Under the toe of each foot of a small floor robot, two rollers side by side hold up the front. They are fixed on a 3 mm steel pin, 32 mm long, whose axis stands 8 mm above the floor. The pin turns in two sockets whose faces are 24.6 mm apart, and the pair has to fit between them. When the robot turns, the toe is dragged sideways over a smooth floor and should slide easily; when it tips forward, one roller may carry the full 15 N. Yearly need: 240,000.

The toe must roll forward and slip sideways, so a hard, slippery roller is right and a soft tyre would be wrong. Acetal does this without a second piece, and injection moulding suits 240,000 a year.

The pin's height fixes the diameter at 16 mm. Each hub is 12 mm long, so two fill 24 mm and leave 0.6 mm of side play in all. The bore is 2.96 mm, a press fit on the pin, with a 0.3 mm lead-in at one end.

A solid roller would sink and cool slowly, so hub and rim are joined by a 1.8 mm web in the middle, and the mould parts there. The tread falls by 0.1 mm from the middle to 5 mm out, which lets it leave both mould halves, and its edges are bevelled. The rim ends 0.3 mm short of the hub. Only the hub then touches the socket, and the gate's mark can sit on the rim's side.

The model, in FreeCAD:

```python
"""Roller, about the pin's axis, which is z here; z = 0 is the middle of its width."""

import FreeCAD as App
import Part
from FreeCAD import Vector

SHAFT_D = 3
ROLLER_D = 16
ROLLER_W = 12

r, h = ROLLER_D / 2, ROLLER_W / 2
half = [(3, h), (3.1, 0.9), (r - 1.9, 0.9), (r - 1.8, h - 0.3), (r - 0.6, h - 0.3), (r - 0.1, h - 1)]

# a bore along z and a lead-in at its lower end
d, lead_in = SHAFT_D - 0.04, 0.3
bore = [(d / 2 + lead_in, -h), (d / 2, -h + lead_in), (d / 2, h)]

# half section, (radius, height) point by point
points = [*half, (r, 0), *((x, -z) for x, z in half[::-1]), *bore, half[0]]
section = Part.Face(Part.makePolygon([Vector(x, 0, z) for x, z in points]))

result = section.revolve(Vector(0, 0, 0), Vector(0, 0, 1), 360)
Part.show(result)
```
